As a robot finger closes, a link from the palm makes its middle phalanx fold. Please design that link.

Datum: the fixed pin, 2.94 mm across; x backward, y up the finger. The moving pin is 3.94 mm across, with a running length of 1.75 mm. It stands at (28.5, 21) with the finger open and at (22, 27.7) closed.

Two things are in the way, in the link's own layer. The palm's edge occupies x 6.5 to 8.5, up to y 4.5, with its bracket in front from x 4.2, up to y 3. A screw head with a 5 mm washer moves with the finger and ends at (6.2, 21.7) when it is closed.

A stalled digit loads the link with about 25 N along the line of the pins, either way. The joints run dry, indoors. Quantity: 2,500 a year.

The pins are 35.4 mm apart, but a straight bar between them would cut through the palm's edge with the finger open. The band therefore rises steeply from the fixed pin and arches over the edge. If it then ran straight on to the moving pin, it would hit the screw head as the finger closes, so it dips first. The result is an S, with bends of 9 and 7 mm radius on its centre line.

The S puts the band up to 5.1 mm off the line of force. With a width of 4.2 mm and a thickness of 1.5 mm, bending gives 25 × 5.1 / (1.5 × 4.2² / 6) = 29 MPa, which is little for stainless 301. I choose that steel because the eyes are thin and run dry on their pins.

The sheet leaves 0.25 mm of end play on the moving pin. The eyes are 7 mm across, reamed to 3 and 4 mm in one jig so that every finger folds alike. Laser-cut, then tumbled to take off the burr.

CAD program (FreeCAD, mm):

```python
"""Knuckle link."""

import math

import FreeCAD as App
import Part
from FreeCAD import Vector

SHOULDER_D = 3
LINK_T = 1.5
ANCHOR, TAIL = Vector(-6.5, 6.5, 0), Vector(22, 27.5, 0)  # pins of the knuckle link
LINK_EYE = 7
LINK_W = 4.2
KNUCKLE_LINK_PATH, KNUCKLE_LINK_R = [ANCHOR, Vector(0.5, 22, 0), Vector(18, 14, 0), TAIL], (9, 7)
SLEEVE_D = 4
LEAD_IN = 0.3


def bores(*centres):
    """Holes that run on a sleeve."""
    return [(centre, SLEEVE_D) for centre in centres]


def left(direction):
    """The unit vector square to direction, on its left."""
    return Vector(-direction.y, direction.x, 0).normalize()


def strap(path, radii):
    """The outline of a bright link: a band along path, with an eye at each end."""
    reach = math.sqrt((LINK_EYE / 2) ** 2 - (LINK_W / 2) ** 2)  # from a pin to where the band leaves its eye
    first = (path[1] - path[0]).normalize()
    last = (path[-1] - path[-2]).normalize()

    # the two sides of the band, rounded at the corners of the path
    sides = []
    for side in (-LINK_W / 2, LINK_W / 2):
        edges = []
        start = path[0] + first * reach + left(first) * side
        for before, corner, after, radius in zip(path, path[1:], path[2:], radii):
            u = (before - corner).normalize()
            v = (after - corner).normalize()
            half = u.getAngle(v) / 2
            a = corner + u * (radius / math.tan(half))
            b = corner + v * (radius / math.tan(half))
            middle = corner + (u + v).normalize() * (radius / math.sin(half) - radius)
            arc_start = a + left(corner - before) * side
            arc_middle = middle + left(b - a) * side
            arc_end = b + left(after - corner) * side
            edges.append(Part.LineSegment(start, arc_start).toShape())
            edges.append(Part.Arc(arc_start, arc_middle, arc_end).toShape())
            start = arc_end
        end = path[-1] - last * reach + left(last) * side
        edges.append(Part.LineSegment(start, end).toShape())
        sides.append(edges)

    # the eyes
    eyes = []
    for pin, inward in ((path[0], first), (path[-1], last * -1)):
        neck = pin + inward * reach
        across = left(inward) * (LINK_W / 2)
        eyes.append(Part.Arc(neck + across, pin - inward * (LINK_EYE / 2), neck - across).toShape())

    # once round: out along one side, back along the other
    return Part.Face(Part.Wire(sides[0] + [eyes[1]] + sides[1][::-1] + [eyes[0]]))


outline = strap(KNUCKLE_LINK_PATH, KNUCKLE_LINK_R)
origin = ANCHOR
thickness = LINK_T
reamed = [(ANCHOR, SHOULDER_D), *bores(TAIL)]

outline.translate(origin * -1)
link = outline.extrude(Vector(0, 0, thickness))
for centre, size in reamed:
    base = centre - origin
    link = link.cut(Part.makeCylinder(size / 2, thickness, base))
    link = link.cut(Part.makeCone(size / 2 + LEAD_IN, size / 2, LEAD_IN, base))
    link = link.cut(
        Part.makeCone(size / 2, size / 2 + LEAD_IN, LEAD_IN, base + Vector(0, 0, thickness - LEAD_IN))
    )

result = link
Part.show(result)
```
